The left side of a guard round a bottle tester, 12 a year. Operators must see through it. Bursting bottles throw glass at it, with a brief air pressure of perhaps 8 kPa, still to be tried.

y runs backwards from the test head, z up from the deck.
- It covers y -150 to 170, z 0 to 890.
- M4 screws into the rear wall: y 162, z 70, 320, 570, 820; into the front panel: y -108, z 40, 170.
- M5 screws: door hinges at y -130, z 325, 347, 805, 827; deck bar at z 8, y -50 and 70.
- M8 screw into a rail: y -127, z 251.
- The roof is screwed down with M4 at y -125, 10, 135.
- A glass drawer, 63 × 27 mm, slides out along the deck at y 125. A 12 mm magnet at z 50 holds its front.
- A hand must not reach in when the drawer is out: the opening may be 65 × 30 mm at most.

Polycarbonate dents where glass would add shards of its own. The wall is one flat 8 mm pane, 320 × 890 mm, routed with all its face holes in one set-up. No frame is needed, because the neighbours' screws hold it.

Eight millimetres also leaves room for M4 threads in the top edge, 14 mm deep, with 2 mm of plastic on each side. The roof therefore needs no brackets.

The drawer's opening is a notch in the lower edge, 65 × 29 mm: 1 mm of room at each side and 2 mm above, yet within the limit for a hand. Its upper corners have a 4 mm radius, since a sharp corner would start a crack. The magnet sits in a 12.1 mm hole above it.

Screw holes have clearance, 4.5, 5.5 and 9 mm, so that the pane is not wedged. The front edge is held only at roof, rail and panel; how far it bows in a burst is for the trial.

The part in build123d (millimetres):

```python
"""Left wall, drawn flat: x is the brief's y, and y is the height over the floor, with the deck at y = 160. z = 0 is the middle of the pane, and z points into the guard."""

from build123d import *

PITCH = {3: 0.5, 4: 0.7, 5: 0.8, 6: 1, 8: 1.25}
CLEAR = {3: 3.4, 4: 4.5, 5: 5.5, 6: 6.6, 8: 9}
POINT = 0.3  # height of a drill's point, in diameters
FRONT = -150
BACK = 170
FOOT_H = 20
TRAY_H = 130
DECK_T = 10
DECK_Z = FOOT_H + TRAY_H + DECK_T
PROFILE = 30
PANE = 8
ROOF_Z = 1050
REAR_Y = 158  # inner face of the rear wall
EDGE_TAP = 14  # M4 in a pane's edge
REAR_SCREW_ZS = (230, 480, 730, 980)
ROOF_SIDE_YS = (-125, 10, 135)
BAR = 16
BAR_Y = 10
BAR_ACROSS = 60
RAIL_Y, RAIL_Z = FRONT + PANE + PROFILE / 2, 411
PANEL_Y = RAIL_Y + PROFILE / 2
PANEL_SCREW_ZS = (200, 330)
PIN_OUT = 5
HINGE_HOLE = 25
HINGE_STEP = 11
PIN_Y = FRONT - PIN_OUT
HINGE_ZS = (496, 976)
BASE_W = 184
DRAWER_W = 63
DRAWER_H = 27
DRAWER_Y = (BASE_W / 2 + REAR_Y) / 2
DRAWER_CUT, DRAWER_CUT_R = (DRAWER_W + 2, DRAWER_H + 2), 4  # a slot under 30 high and 65 long stops the thumb, and the head is over 200 away (ISO 13857)
MAGNET_HOLE = 12.1
MAGNET_AT = (DRAWER_Y, DECK_Z + 50)
UP = (0, 0, 1)
RIGHT = (1, 0, 0)
FAR = (0, 1, 0)


def at(origin, way=UP, x=None):
    """A place whose z points along way."""
    return Plane(origin=origin, z_dir=way, x_dir=x or (FAR if abs(Vector(way).X) > 0.9 else RIGHT)).location


def block(x0, x1, y0, y1, z0, z1, mode=Mode.ADD):
    with Locations((x0, y0, z0)):
        Box(x1 - x0, y1 - y0, z1 - z0, align=Align.MIN, mode=mode)


def turned(outline, mode=Mode.ADD):
    """Revolves an outline of (diameter, z) about z."""
    add(Solid.revolve(Face(Wire.make_polygon([(d / 2, 0, z) for d, z in outline])), 360, Axis.Z), mode=mode)


def bored(d, deep, lead=0):
    """A flat-bottomed hole down from z = 0, with a lead-in."""
    mouth = [(d + 2 * lead, 0), (d, -lead)] if lead else [(d, 0)]
    turned([(0, 0), *mouth, (d, -deep), (0, -deep)], Mode.SUBTRACT)


def drilled(d, deep):
    turned([(0, 0), (d, 0), (d, -deep), (0, -deep - POINT * d)], Mode.SUBTRACT)


def tapped(m, deep):
    """A blind coarse thread, drilled three pitches deeper."""
    bored(m, deep)
    drilled(m - PITCH[m], deep + 3 * PITCH[m])


def shifted(points, by):
    return [(x + by[0], y + by[1]) for x, y in points]


def pair(half, centre=(0, 0)):
    return shifted([(-half, 0), (half, 0)], centre)


HINGE_SCREW_ZS = [z + step for z in HINGE_ZS for step in (-HINGE_STEP, HINGE_STEP)]
SIDE_BAR_HOLES = pair(BAR_ACROSS, (BAR_Y, DECK_Z + BAR / 2))
SIDE_EDGE_HOLES = [(REAR_Y + PANE / 2, z) for z in REAR_SCREW_ZS] + [(PANEL_Y + PANE / 2, z) for z in PANEL_SCREW_ZS]
SIDE_HINGE_HOLES = [(PIN_Y + HINGE_HOLE, z) for z in HINGE_SCREW_ZS]
SIDE_WALL = (FRONT, BACK, DECK_Z, ROOF_Z), {CLEAR[4]: SIDE_EDGE_HOLES, CLEAR[5]: SIDE_HINGE_HOLES + SIDE_BAR_HOLES, CLEAR[8]: [(RAIL_Y, RAIL_Z)]}, {}
LEFT_WALL = SIDE_WALL[0], {**SIDE_WALL[1], MAGNET_HOLE: [MAGNET_AT]}, {}
SIDE_WALL_EDGES = [((y, ROOF_Z, 0), FAR) for y in ROOF_SIDE_YS]


def pane(outline, holes, threads, edges=()):
    """A sheet about z = 0, with holes through it and M4 threads in its edges."""
    block(*outline, -PANE / 2, PANE / 2)
    for d, points in (*holes.items(), *threads.items()):
        with Locations(*points):
            Hole(d / 2)
    for edge in edges:
        with Locations(at(*edge)):
            tapped(4, EDGE_TAP)


with BuildPart() as wall:
    pane(*LEFT_WALL, SIDE_WALL_EDGES)
    with BuildSketch():  # the shard drawer's opening
        with Locations((DRAWER_Y, DECK_Z)):
            RectangleRounded(DRAWER_CUT[0], 2 * DRAWER_CUT[1], DRAWER_CUT_R)
    extrude(amount=PANE, both=True, mode=Mode.SUBTRACT)

result = wall.part
```
